This part carries the whole left arm of a powered suit, from a hinge behind the shoulder to the shoulder drive. Datum: the drive's axis, and the vertical face on which the drive seats from outside.

- Drive: 72 mm pilot, 5 mm deep; four M4 bolts on a 52 mm radius, at 87°, 147°, 267° and 327° from forward toward up.
- The arm's 6 mm stop pin runs at 43.5 mm radius from −120° to 50°, and reaches 3 mm into the part from inside. The arm turns 7 mm inboard of the datum face.
- Hinge leaf: its front face is 106.75 mm behind the axis and 78 mm high, centred 25 mm above it. Three M6 screws sit 51 mm inboard, 28 mm apart in height.
- The hinge's fork begins 62 mm inboard, and reaches 8.5 mm ahead of the hinge leaf's front face. The hinge swings the part 10° inward and 45° outward, about an upright axis 74 mm inboard and 115.75 mm behind the drive's axis.
- An M4 cable post, 62 mm behind and 10 mm below the axis.
- Loads: 60 N m about the axis, plus 130 N of weight.
- Five a year, outdoors.

Two faces at right angles call for one plate with one bend. Milling it from solid would waste most of the block, and a bolted corner would add a joint. I use 6 mm 6061-T6, laser-cut, bent, then drilled and tapped in a jig.

This alloy cracks in tight bends, so the inner radius is 35 mm, nearly six thicknesses. The bend begins about 66 mm behind the axis, clear of the drive's 58 mm seat.

The leaf is 78 mm high. The drive's torque and the arm's weight twist it with 60 + 130 N × 0.107 m = 74 N m. On a 78 × 6 section that is 3 × 74,000 / (78 × 36) = 79 MPa of shear, a little over half of what yields it. The leaf ends 58 mm inboard, 4 mm short of the fork while the hinge is straight. It needs that room once it swings. On a leaf that ends 59 mm inboard, the front corner lies 15 mm outboard and 15 mm ahead of the hinge's axis, so at 10° inward it stands 15 cos 10° − 15 sin 10° = 12.2 mm outboard, and the fork reaches 12 mm. A bent plate on clearance screws can't keep a gap of 0.2 mm. With the leaf 1 mm shorter, the corner stands 16 cos 10° − 15 sin 10° = 13.15 mm outboard. That leaves 1.15 mm to the fork, and 3.7 mm of metal beyond the screw holes.

The stop slot is 6.6 mm wide and leaves 4 mm of metal to the pilot hole.

The part in CadQuery (millimetres):

```python
"""Left shoulder bracket.

The finished part lies upside down: x points forward, y inboard and z down. The origin is on the drive's axis,
in the middle of the plate's thickness, so the face on which the drive seats is at y = -3.
"""

import math
import cadquery as cq

SHOULDER = (-38, 1308)
SHOULDER_OUT = 250
SHOULDER_TURN = 117
RANGE = {"hip": (-20, 110), "knee": (0, 110), "ankle": (-35, 45), "shoulder": (-30, 140), "elbow": (0, 120)}
CLEAR = {2.5: 2.7, 3: 3.4, 4: 4.5, 5: 5.5, 6: 6.6}
PLATE = 6
DRIVE_R = 58
PILOT_D = 72
BOLT_R = 52
STOP_R = 43.5
STOP_PIN = 6
KNUCKLE_L = 78
KNUCKLE_R = 9
LEAF_FROM, LEAF_SCREWS = 15, [(23, z) for z in (-28, 0, 28)]
SHOULDER_HINGE_OUT, SHOULDER_HINGE_UP = 176, 25
SHOULDER_FORK_T = 27.5
SHOULDER_FORK_Y = KNUCKLE_R + 1 - SHOULDER_FORK_T / 2
SPINE_X = -135
UPRIGHT = (30, 20)
SWING_X = SPINE_X - UPRIGHT[0] / 2 + SHOULDER_FORK_Y


def polar(r, angle, about=(0, 0)):
    return (about[0] + r * math.cos(math.radians(angle)), about[1] + r * math.sin(math.radians(angle)))


BOLTS = [polar(BOLT_R, a + SHOULDER_TURN) for a in (30, 150, 210, 330)]


def span(width):
    return (-width / 2, width / 2)


def arc_slot(plane, radius, first, last, width):
    """Outline of a slot that runs round the origin from first to last."""
    middle = (first + last) / 2
    inner, outer = [radius + s for s in span(width)]
    return (
        cq.Workplane(plane)
        .moveTo(*polar(outer, first))
        .threePointArc(polar(outer, middle), polar(outer, last))
        .threePointArc(polar(width / 2, last + 90, polar(radius, last)), polar(inner, last))
        .threePointArc(polar(inner, middle), polar(inner, first))
        .threePointArc(polar(width / 2, first - 90, polar(radius, first)), polar(outer, first))
        .close()
    )


TIE = (-62, -10)  # takes the cable post's screw
BRACKET_X = SWING_X + KNUCKLE_R + PLATE / 2 - SHOULDER[0]
BRACKET_HINGE = SHOULDER_OUT - PLATE / 2 - SHOULDER_HINGE_OUT
SWING_ROOM = 1  # keeps the leaf's front corner off the fork at 10 degrees inward
BRACKET_END = BRACKET_HINGE - LEAF_FROM - SWING_ROOM
BEND_R = 38
BEND = (BRACKET_X + BEND_R, BEND_R)

# Rises from the drive's seat, and bends round behind the shoulder to its hinge.
low, high = [SHOULDER_HINGE_UP + z for z in span(KNUCKLE_L)]
band = (
    cq.Workplane("XY")
    .moveTo(DRIVE_R + 2, -PLATE / 2)
    .lineTo(BEND[0], -PLATE / 2)
    .threePointArc(polar(BEND_R + PLATE / 2, 225, BEND), (BRACKET_X - PLATE / 2, BEND[1]))
    .lineTo(BRACKET_X - PLATE / 2, BRACKET_END)
    .lineTo(BRACKET_X + PLATE / 2, BRACKET_END)
    .lineTo(BRACKET_X + PLATE / 2, BEND[1])
    .threePointArc(polar(BEND_R - PLATE / 2, 225, BEND), (BEND[0], PLATE / 2))
    .lineTo(DRIVE_R + 2, PLATE / 2)
    .close()
    .extrude(100, both=True)
)
arm = (
    cq.Workplane("XZ")
    .polyline([(BRACKET_X - PLATE, low), (-70, low), polar(DRIVE_R, 220), polar(DRIVE_R, 85), (-70, high), (BRACKET_X - PLATE, high)])
    .close()
    .extrude(200, both=True)
)
outline = cq.Workplane("XZ").circle(DRIVE_R).extrude(200, both=True).union(arm)

# Pilot hole and threads for a drive, and the slot in which the next link's stop pin runs
pilot = cq.Workplane("XZ").circle((PILOT_D + 0.3) / 2).extrude(PLATE, both=True)
threads = cq.Workplane("XZ").pushPoints(BOLTS).circle(4 / 2).extrude(PLATE, both=True)
first, last = [a - 90 for a in RANGE["shoulder"]]
slot = arc_slot("XZ", STOP_R, first, last, STOP_PIN + 0.6).extrude(PLATE, both=True)

tie = cq.Workplane("XZ").center(*TIE).circle(CLEAR[4] / 2).extrude(PLATE, both=True)
screws = (
    cq.Workplane("YZ", origin=(BRACKET_X, 0, 0))
    .pushPoints([(BRACKET_HINGE - x, SHOULDER_HINGE_UP + z) for x, z in LEAF_SCREWS])
    .circle(CLEAR[6] / 2)
    .extrude(PLATE, both=True)
)

right_bracket = band.intersect(outline).cut(pilot).cut(threads).cut(slot).cut(tie).cut(screws)

result = right_bracket.mirror("XY")
```
